- Lower half of a split ring that hangs a drone's landing leg from its arm; two rings per leg, 30 mm apart.
- Datum: the arm's axis, in the middle plane of the ring.
- Arm: tube 32 mm outside, 1.2 mm wall, with a 4.1 mm hole in its underside at the datum plane.
- Upper half: draws down with two M3 screws, 20.5 mm either side of the axis. A gap of 1 mm, centred on the axis, stays between the halves.
- Two side plates, inner faces 48 mm apart, with M3 screws 16 mm below the axis.
- Hard landing: the outer ring is pushed up with 1.6 kN, the inner one pulled down with 1.3 kN.
- A skidding foot twists the leg round the arm with up to 57 N m, shared by both rings.
- Yearly need: 400.

A block milled from 6061-T6 takes all three neighbours: 48 mm wide to fill the space between the side plates, 7 mm thick, with a half-round seat of 16 mm radius. It starts 0.5 mm below the axis, so the ring closes on the tube before the halves meet.

The pull of 1.3 kN goes through the two M3 screws, 650 N each or about 130 MPa. Their threads are 8 mm deep, as are those for the side plates, and the 7 mm thickness leaves 2 mm of metal beside each.

Clamping alone would let the leg creep round the arm. So 8 mm of metal stays under the tube for a 4 × 12 mm dowel, pressed in from above, which stands 4 mm into the tube's hole. With no help from friction, a skid loads it with 28.5 N m / 16 mm = 1.8 kN. The dowel bears that; the thin tube wall is the weaker side.

The model, in CadQuery:

```python
"""Leg saddle, y up and z along the arm's axis. z = 0 is one face of the ring; the datum plane is at z = 3.5."""

import cadquery as cq

CORE = {3: 2.5, 4: 3.3}
TUBE_D = 32
RING_T = 7
BRACKET_W = 48
RING_SCREW_Y = 20.5
SADDLE_H = 24
SADDLE_SCREW_Z = -16
SADDLE_DOWEL_D, SADDLE_DOWEL_L = 4, 12  # they keep a leg from turning round its arm
POST_THREAD = 8
SPLIT = 0.5  # half the gap of each split clamp, whose M3 screws are tightened to 0.6 N m


def facing(point, way):
    """The place of a hole whose mouth is at point and looks along way."""
    return cq.Plane(origin=point, normal=way).location


def turned(points):
    """The solid that the outline (r, z) sweeps about Z."""
    return cq.Workplane("XZ").polyline(points).close().revolve(360, (0, 0), (0, 1))


def tapped(d, depth):
    """A blind thread from z = 0 down, with the tap drill three pitches deeper."""
    end = depth + 3 * (d - CORE[d])
    return turned([(0, 0), (d / 2, 0), (d / 2, -depth), (CORE[d] / 2, -depth), (CORE[d] / 2, -end), (0, -end - 0.3 * CORE[d])])


SADDLE_TAPS = [t for s in (-1, 1) for t in (((s * RING_SCREW_Y, -SPLIT, RING_T / 2), (0, 1, 0)), ((s * BRACKET_W / 2, SADDLE_SCREW_Z, RING_T / 2), (s, 0, 0)))]

thread = tapped(3, POST_THREAD).val()
part = (
    cq.Workplane("XY")
    .moveTo(0, -(SADDLE_H + SPLIT) / 2)
    .rect(BRACKET_W, SADDLE_H - SPLIT)
    .extrude(RING_T)
    .cut(cq.Workplane("XY").circle(TUBE_D / 2).extrude(RING_T))
)
for point, way in SADDLE_TAPS:
    part = part.cut(cq.Workplane(obj=thread.moved(facing(point, way))))

result = (
    part.faces("<Y")
    .workplane(origin=(0, -SADDLE_H, RING_T / 2))
    .hole(SADDLE_DOWEL_D, SADDLE_DOWEL_L)
)
```
